In a mower's deck lift, an actuator pushes with up to 2,500 N on a 10 mm pin, and this piece ties the pin's outer end to a turning cross tube. Distances from the mower's centre line are 250 mm to the crank that holds the pin's inner end, 284.5 to the actuator's line of push, 294.5 to the outside of its rod, and 310 to the end of the 22 mm steel tube. The tube's axis runs 56.4 mm from the pin's, and with the deck at its lowest the push is square to the line between them. The mower works outdoors in dust and rain; a year's output takes 600 pieces.

With the piece centred at 300 mm, it takes 2,500 × 34.5 / 50 = 1,725 N of the push. At the tube's edge, 45 mm from the pin, that bends it with 78 N m.

A flat plate does this, so it is laser-cut from 6 mm S235, which also welds easily to the tube. The outline wraps a 13 mm radius round the pin and a 17 mm radius round the tube with straight tangents, and it is about 32 mm deep at the tube's edge. There the stress is 78,000 / (6 × 32² / 6) = 76 MPa, a third of the yield point.

The holes are 10.3 and 22.3 mm, so pin and tube slide in and a jig sets the angle. The inner face is at 297, which clears the rod by 2.5 mm. The tube then stands 7 mm out of the other face, enough for a fillet weld all round.

The model, in CadQuery:

```python
"""Outer arm. The origin is on the pivot axis round which pin and tube swing; x runs rearward and y up, with the deck most of the way up.
On the mower's left, z = 0 is the inner face, 297 mm from the centre line."""

import math
import cadquery as cq

CRANK_T = 6
ROD_PIN = (0, 81)
TUBE_AT = (-45, 115)
PIN_R = 13
TUBE_R = 17
TUBE_D = 22
PIN_D = 10
PIN_PLAY = 0.3


def on_circle(centre, r, angle):
    """The point at an angle (radians) on a circle."""
    return (centre[0] + r * math.cos(angle), centre[1] + r * math.sin(angle))


# the straight sides touch both circles at the angles a and b
along = math.atan2(TUBE_AT[1] - ROD_PIN[1], TUBE_AT[0] - ROD_PIN[0])
spread = math.acos((PIN_R - TUBE_R) / math.dist(ROD_PIN, TUBE_AT))
a, b = along - spread, along + spread

result = (
    cq.Workplane("XY")
    .moveTo(*on_circle(ROD_PIN, PIN_R, a))
    .lineTo(*on_circle(TUBE_AT, TUBE_R, a))
    .threePointArc(on_circle(TUBE_AT, TUBE_R, along), on_circle(TUBE_AT, TUBE_R, b))
    .lineTo(*on_circle(ROD_PIN, PIN_R, b))
    .threePointArc(on_circle(ROD_PIN, PIN_R, along + math.pi), on_circle(ROD_PIN, PIN_R, a))
    .close()
    .moveTo(*ROD_PIN)
    .circle((PIN_D + PIN_PLAY) / 2)
    .moveTo(*TUBE_AT)
    .circle((TUBE_D + PIN_PLAY) / 2)
    .extrude(CRANK_T)
)
```
